Please design a silver accent strip for the inner side of a toy robot's left boot. It is decoration, but it also bridges the seam between the boot's front and back shells.

From the floor under the robot's centre (x left, y back, z up, mm), the boot's inner side lies at x = 6 by the seam at y = -11. It recedes to about x = 7 to 8 near the toe at y = -48 and about 6.6 at y = 19. The boot's underside is at z = 6.5. An ankle cap 19 mm across is centred at y = 4, z = 37.5. The 1.5 mm boot wall has a slot from y = -15.1 to -6.9 and z = 12.3 to 13.7.

The right boot mirrors this one and carries a strip too, so stay outside x = 3. The strip goes on from the front, through the gap between the two boots. Its only load is knocks in play. We need 100,000 a year.

With 12 mm between the boots, fitting governs this strip more than strength does. It is moulded in ABS and sprayed silver, and its back takes the exact shape of both boot shells, so it beds on them for cementing.

It runs from y = -49 to 19 and rises from z = 7.3 to 24, below the ankle cap. Its face stands at x = 4.6 at the nearest. That leaves 9.2 mm between the two strips. Most of the strip behind the seam is about 1.4 to 2 mm thick. Ahead of the seam, where the boot recedes, it grows to about 2.7 mm, and its bevelled top edge thins to about 0.7 mm where it crosses the seam.

One key, about 8 x 1.2 mm, enters the slot with about 0.2 mm to spare and sets the strip in height and length. It reaches only to x = 7.5, 1.5 mm into the wall. The strip can then be carried in 3 mm off the boot and pushed sideways into place. A longer key would need more of the gap. As the key lies across the seam, cement on both sides of it ties the shells together.

CAD program (CadQuery, mm):

```python
"""Left inner trim."""

import math
import cadquery as cq

DRAFT = 1.0
FINE_DRAFT = 0.6
LEG_Y, FOOT_X, BOOT_Z = -11, 33.5, 6.5
CALF_Y, HEEL_Y = 26.5, 40
FOOT_ROWS = [(BOOT_Z, 27.5, 26.6, -53, -60), (11, 27.4, 25.4, -50.5, -56.5), (19.5, 26.5, 21, -44, -48.5), (25, 25.5, 21.5, -30.5, -38), (33, 20, 9, -23, -28)]
SHIN_SEAM = [(6.1, 11), (60.9, 11), (62.5, 33), (60.5, 44), (54.5, 59), (47.5, 78), (38, 80), (13, 77), (5.5, 71.5)]
SHIN_FRONT = [(8, -16, 71), (13, -17, 76), (38, -17, 79), (45, -16, 77.5), (20, -22, 66), (35, -22, 68), (22, -25, 50), (37, -25, 52), (24, -26, 28), (41, -26, 28),
              (8, -16, 38), (58, -15, 42), (7, -16, 11), (60, -16, 11)]
CALF = [(6, 9, 70), (13, 12, 74), (38, 12, 77), (46, 9, 75), (12, CALF_Y, 64), (44, CALF_Y, 64), (50, CALF_Y, 56), (53, CALF_Y, 24), (12, CALF_Y, 24), (6, 17, 60), (54, 14, 58), (59.5, 15, 44),
        (61.5, 16, 30), (6.5, 20, 11), (60.5, 20, 11)]
HEEL = [(6, LEG_Y, BOOT_Z), (61, LEG_Y, BOOT_Z), (6.1, LEG_Y, 11), (60.9, LEG_Y, 11), (7, 29, BOOT_Z), (60, 29, BOOT_Z), (14, HEEL_Y, BOOT_Z), (53, HEEL_Y, BOOT_Z), (14, HEEL_Y, 13), (53, HEEL_Y, 13),
        (7.3, 28, 16), (59.7, 28, 16), (12, 24, 26), (55, 24, 26)]
TRIM_IN = [(5.4, -49, 7.3), (6.4, -47, 12), (4.6, -16, 7.3), (4.6, -16, 15), (4.7, 10, 24), (4.7, 19, 17), (4.7, 19, 7.3)]
TRIM_KEY = (4, 12.4, 13.6)  # half length, bottom and top of a key that sits in the boot's seam


def point(axis, at, t):
    """The point that lies at t along the axis and at the pair 'at' on the other two."""
    return {"x": (t, *at), "y": (at[0], t, at[1]), "z": (*at, t)}[axis]


def across(axis, p):
    return tuple(v for v, name in zip(p, "xyz") if name != axis)


def dot(a, b):
    return a[0] * b[0] + a[1] * b[1] + a[2] * b[2]


def cross(a, b):
    return a[1] * b[2] - a[2] * b[1], a[2] * b[0] - a[0] * b[2], a[0] * b[1] - a[1] * b[0]


def sewn(polygons):
    faces = [cq.Face.makeFromWires(cq.Wire.makePolygon(p, close=True)) for p in polygons]
    return cq.Solid.makeSolid(cq.Shell.makeShell(faces))


def facet_planes(corners):
    """Normal and distance of each facet of the convex body that the corners span."""
    found = {}
    for i, a in enumerate(corners):
        for j, b in enumerate(corners[i + 1:], i + 2):
            for c in corners[j:]:
                n = cross([q - p for p, q in zip(a, b)], [q - p for p, q in zip(a, c)])
                size = math.hypot(*n)
                if size > 1e-6:
                    for m in ([v / size for v in n], [-v / size for v in n]):
                        if all(dot(m, p) < dot(m, a) + 1e-7 for p in corners):
                            found[tuple(round(v, 5) + 0 for v in m)] = (m, dot(m, a))
    return list(found.values())


def polyhedron(planes):
    """The convex body behind all the planes."""
    polygons = []
    for n, d in planes:
        u = cq.Plane((0, 0, 0), normal=tuple(n)).xDir.toTuple()
        ring = [[d * c + 900 * (i * p + j * q) for c, p, q in zip(n, u, cross(n, u))] for i, j in ((-1, -1), (1, -1), (1, 1), (-1, 1))]
        for m, e in planes:
            if m is not n:
                past, kept = [dot(m, p) - e for p in ring], []
                for p, q, s, t in zip(ring, ring[1:] + ring[:1], past, past[1:] + past[:1]):
                    if s <= 0:
                        kept.append(p)
                    if s * t < 0:
                        kept.append([a + (b - a) * s / (s - t) for a, b in zip(p, q)])
                ring = kept
        ring = [tuple(p) for p, q in zip(ring, ring[1:] + ring[:1]) if math.dist(p, q) > 1e-6]
        if len(ring) > 2:
            polygons.append(ring)
    return sewn(polygons)


def crown(corners, axis, base, draft=DRAFT):
    """A faceted dome through the corners that stands, with draft, on the plane at base."""
    k = "xyz".index(axis)
    way = math.copysign(1, sum(p[k] - base for p in corners))
    pull, lean = point(axis, (0, 0), way), math.radians(draft)
    planes = []
    for n, d in facet_planes(tuple({*corners, *(point(axis, across(axis, p), base) for p in corners)})):
        if dot(n, pull) > math.sin(lean):
            planes.append((n, d))
        elif dot(n, pull) > -0.5:
            side = [v / math.hypot(*across(axis, n)) * (i != k) for i, v in enumerate(n)]
            n = [v * math.cos(lean) + p * math.sin(lean) for v, p in zip(side, pull)]
            if all(dot(n, m) < 1 - 1e-10 for m, _ in planes):
                planes.append((n, max(dot(side, p) for p in corners) * math.cos(lean) + way * base * math.sin(lean)))
    return cq.Workplane(obj=polyhedron([*planes, ([-v for v in pull], -way * base)]))


def seam(outline, y):
    return [(x, y, z) for x, z in outline]


def foot():
    rims = []
    for k, (z, wide, toe, corner, tip) in enumerate(FOOT_ROWS):
        rise = math.tan(math.radians(FINE_DRAFT)) * (1 if k == 0 else -1 if k == len(FOOT_ROWS) - 1 else 0)
        a, b, m, c, d = (
            cq.Vector(FOOT_X + x, y, z + rise * (LEG_Y - y))
            for x, y in ((-wide, LEG_Y), (-toe, corner), (0, tip), (toe, corner), (wide, LEG_Y))
        )
        rims.append(cq.Wire.assembleEdges([
            cq.Edge.makeLine(a, b),
            cq.Edge.makeThreePointArc(b, m, c),
            cq.Edge.makeLine(c, d),
            cq.Edge.makeLine(d, a),
        ]))
    return cq.Workplane(obj=cq.Solid.makeLoft(rims, True))


def boot_front_skin():
    return crown(seam(SHIN_SEAM, LEG_Y) + SHIN_FRONT, "y", LEG_Y).union(foot())


def boot_back_skin():
    return crown(seam(SHIN_SEAM, LEG_Y) + CALF, "y", LEG_Y, FINE_DRAFT).union(crown(HEEL, "y", LEG_Y, FINE_DRAFT))


def trim_key(skin, side):
    """It passes through the boot's wall and sets the trim, which is cemented to both shells."""
    reach, low, high = TRIM_KEY
    root, tip = FOOT_X + side * 34, FOOT_X + side * 26
    key = (
        cq.Workplane("YZ", origin=(root, LEG_Y, (low + high) / 2))
        .rect(2 * reach + 0.1, high - low + 0.1)
        .extrude(tip - root, taper=FINE_DRAFT)
    )
    return skin.intersect(key)


def make_left_inner_trim():
    skin = crown(TRIM_IN, "x", 11)
    return skin.cut(boot_front_skin()).cut(boot_back_skin()).union(trim_key(skin, -1))


result = make_left_inner_trim()
```
